The last intermediate gear of a micro servo passes the full stall torque to the output. It turns on a fixed Ø0.8 steel pin at about 307 rpm. z in mm from the frame face.

- Driving pinion, 4.5 away: PA6-GF30, 9 teeth, module 0.25, 20°, shift +0.4, tip Ø2.93, z 1.8 to 3.5. Ratio 3:1. Its own wheel lies below, top at z 1.8.
- Driven output wheel, 4.5 away on the opposite side: PA6-GF30, 22 teeth, module 0.3, shift −0.4, tip Ø6.94, z 3.7 to 6.05, pitch radius 3.3. It takes 0.05 N m at stall. Ratio 2.75:1.
- A Ø1.5 shaft stands on the output axis.
- Side walls are 7.3 apart at z=0 and close in slightly upward, to a ceiling at z 4.0. Above it the room is open toward the output wheel; elsewhere a wall of 1.8 inside radius stands round the pin and closes in slightly upward.
- Below, a gear on the same pin ends at z 2.0; above, a boss at z 6.3.
- 50,000 a year, greased at assembly.

Its small teeth carry more than any of the gears before them: 0.05 N m at 3.3 mm is 15.2 N. Eight teeth of module 0.3 over 2.35 mm of face give 15.15 / (2.35 x 0.3 x 0.35) = 61 MPa at the root. That needs a glass-filled plastic. PBT-GF30 is unlike the PA6 of both mates, which limits wear. The gear is injection moulded in one piece.

Eight teeth still leave 0.54 mm between the root and the 0.83 mm bore. The pinion runs from z 3.45 to 6.2, so it stands past both faces of the output wheel.

The 27-tooth wheel is 7.04 mm across and 1.4 mm thick. It passes the shaft on the output axis with 0.23 mm to spare, and the output wheel above it with 0.25 mm. The gate's stub sits in a pocket under the wheel, as another wheel turns only 0.25 mm below.

CAD program (build123d, mm):

```python
"""Gear 4."""

from math import acos, cos, degrees, pi, radians, sin, tan
from build123d import *

STAGES = [(0.15, 10, 26, 1.91, 4.12), (0.18, 12, 38, 2.67, 7.06), (0.18, 12, 38, 2.67, 7.06), (0.25, 9, 27, 2.93, 7.04), (0.3, 8, 22, 3.2, 6.94)]
PRESSURE_ANGLE, SHIFT, BACKLASH = 20, 0.4, 0.02  # pinions are shifted out and wheels in; the bores' play adds to the backlash
PINION_ROOT, WHEEL_ROOT, TIP_CLEARANCE = 1.0, 0.9, 0.25  # width of a tooth gap at its foot, and room under the mate's tip, in modules
CENTRES = [module * (pinion + wheel) / 2 for module, pinion, wheel, *_ in STAGES]
PIN_A_D = 0.6
PIN_B_D = 0.8
RUN_PLAY = 0.03
WHEEL_4 = (2.05, 3.45)
GEAR_4_TOP = 6.2
LEAD_IN = 0.1
LEAD_IN_DEPTH = 0.3
GATE_POCKET_D = 0.9
GATE_POCKET_DEPTH = 0.3
GEAR_PIN_D = {1: PIN_A_D, 2: PIN_B_D, 3: PIN_A_D, 4: PIN_B_D}
GATE_R = {1: 1.0, 2: 2.0, 3: 1.8, 4: 2.0, "output": 2.1}
UP = (Align.CENTER, Align.CENTER, Align.MIN)


def level(z):
    return Plane.XY.offset(z)


def polar(radius, angle):
    return radius * cos(radians(angle)), radius * sin(radians(angle))


def gear_outline(module, teeth, shift, tip_r, root_r, root_gap):
    """Involute teeth that flare into round roots, one tooth on +x."""
    alpha = radians(PRESSURE_ANGLE)
    base_r = module * teeth / 2 * cos(alpha)
    foot_r, flank_r, step = root_r + module / 4, max(base_r, root_r + module / 2), 360 / teeth
    foot = step / 2 - degrees(root_gap * module / 2 / foot_r)
    radii = [flank_r + (tip_r - flank_r) * (k / 4) ** 1.5 for k in range(5)]

    def half(radius):
        slope = acos(min(base_r / radius, 1))
        return degrees((pi / 2 + 2 * shift * tan(alpha) - BACKLASH / module / 2) / teeth + tan(alpha) - alpha - tan(slope) + slope)

    with BuildSketch(mode=Mode.PRIVATE) as outline:
        with BuildLine():
            for k in range(teeth):
                at = k * step
                for side in (-1, 1):
                    flank = [polar(r, at + side * half(r)) for r in radii]
                    Line(polar(foot_r, at + side * foot), flank[0])
                    ThreePointArc(*flank[:3])
                    ThreePointArc(*flank[2:])
                Line(polar(tip_r, at - half(tip_r)), polar(tip_r, at + half(tip_r)))
                ThreePointArc(polar(foot_r, at + foot), polar(root_r, at + step / 2), polar(foot_r, at + step - foot))
        make_face()
    return outline.sketch


def pinion_outline(stage):
    module, teeth, _, tip_d, mate_d = STAGES[stage]
    return gear_outline(module, teeth, SHIFT, tip_d / 2, CENTRES[stage] - mate_d / 2 - TIP_CLEARANCE * module, PINION_ROOT)


def wheel_outline(stage):
    module, _, teeth, mate_d, tip_d = STAGES[stage]
    return gear_outline(module, teeth, -SHIFT, tip_d / 2, CENTRES[stage] - mate_d / 2 - TIP_CLEARANCE * module, WHEEL_ROOT)


number = 4
wheel = WHEEL_4
pinion = (WHEEL_4[1], GEAR_4_TOP)
collar = None
recess = None

stage = number - 1
low, high = min(*wheel, *pinion), max(*wheel, *pinion)
bore_r = (GEAR_PIN_D[number] + RUN_PLAY) / 2
with BuildPart() as gear:
    extrude(level(wheel[0]) * wheel_outline(stage), wheel[1] - wheel[0], dir=(0, 0, 1))
    extrude(level(pinion[0]) * pinion_outline(stage + 1), pinion[1] - pinion[0], dir=(0, 0, 1))
    if collar:
        with Locations((0, 0, wheel[1])):
            Cylinder(collar[0] / 2, collar[1] - wheel[1], align=UP)
    with Locations((0, 0, low)):
        Cylinder(bore_r, high - low, align=UP, mode=Mode.SUBTRACT)
        Cone(bore_r + LEAD_IN, bore_r, LEAD_IN_DEPTH, align=UP, mode=Mode.SUBTRACT)
    # the gate lies in the recess, or in a pocket of its own
    free_face = low if wheel[0] == low else high
    if recess:
        with BuildSketch(level(free_face)):
            Circle(recess[1])
            Circle(recess[0], mode=Mode.SUBTRACT)
        extrude(amount=GATE_POCKET_DEPTH, mode=Mode.SUBTRACT)
    else:
        with Locations((GATE_R[number], 0, free_face)):
            Cylinder(GATE_POCKET_D / 2, 2 * GATE_POCKET_DEPTH, mode=Mode.SUBTRACT)

result = gear.part
```
